Hot refrigerant gas has to get from a tee in a compressor's discharge line to a solenoid valve. Please design the pipe between them.

Datum is the bottom of the tee's branch socket, which opens to the rear. The bottom of the valve's socket lies 138 mm further to the rear and 97 mm to the left, at the same height, and that socket opens to the right. Both sockets are copper or brass, 12.8 mm bore and 10 mm deep.

The gas is R-507 at up to 120 °C. The circuit's safety valve opens at 31 bar. When the valve is open, 0.04 kg/s flows, at about 65 kg/m³. The joints must stay tight for the machine's life, with the pipe heating and cooling at every pulse. We build 40 machines a year, one pipe in each.

The two sockets face at right angles in one plane, so a single 90° bend joins them with no elbow and no extra joint. I take 12.7 × 1 mm copper tube, which fits the 12.8 mm sockets and is brazed into them.

At 31 bar the hoop stress is 3.1 × 12.7 / (2 × 1) = 20 MPa, which soft copper carries at 120 °C. The bore of 10.7 mm has 90 mm² of area, so the gas moves at 0.04 / (65 × 90×10⁻⁶) = 7 m/s.

The centre-line radius is 28 mm, a little over twice the diameter. It leaves straight ends of 110 and 69 mm, enough for the bender to grip and for 10 mm to enter each socket square. The corner also lets either leg flex as the other one grows with heat.

CAD program (build123d, mm):

```python
"""Bypass inlet tube."""

from collections import namedtuple
from build123d import *

REAR = Vector(-1, 0, 0)
RIGHT = Vector(0, 1, 0)
Stock = namedtuple("Stock", "d wall bend socket")  # bend: centre-line radius; socket: how deep it sits in a fitting
CU_1_2 = Stock(12.7, 1, 28, 10)
TUBE = 32
BASE_Z = 128
DECK_Z = BASE_Z + TUBE
DECK_T = 5
FLOOR = DECK_Z + DECK_T
MOUNT_H = 30
COMPRESSOR = Vector(140, 220, FLOOR + MOUNT_H)
DISCHARGE_VALVE = Vector(103, 87, 276)
REACH = 30
TEE_REACH = 12
HOT_TEE = Vector(-300, COMPRESSOR.Y + DISCHARGE_VALVE.Y, 1020)
BYPASS_VALVE = Vector(-450, 180, HOT_TEE.Z)


def route(start, *moves):
    """The corners of a tube: each move is a point, or names the coordinates that change."""
    points = [Vector(start)]
    for move in moves:
        last = points[-1]
        points.append(Vector(move.get("x", last.X), move.get("y", last.Y), move.get("z", last.Z)) if isinstance(move, dict) else Vector(move))
    return points


Run = namedtuple("Run", "stock points")
BYPASS_INLET = Run(CU_1_2, route(HOT_TEE + REAR * TEE_REACH, dict(x=BYPASS_VALVE.X), BYPASS_VALVE + RIGHT * REACH))


def swept(points, d, wall, bend):
    with BuildPart() as tube:
        with BuildLine() as path:
            FilletPolyline(*points, radius=bend) if len(points) > 2 else Line(*points)
        with BuildSketch(Plane(points[0], z_dir=points[1] - points[0])):
            Circle(d / 2)
            if wall:
                Circle(d / 2 - wall, mode=Mode.SUBTRACT)
        sweep(path=path.line)
    return tube.part


run = BYPASS_INLET

result = swept([p - run.points[0] for p in run.points], run.stock.d, run.stock.wall, run.stock.bend)
```
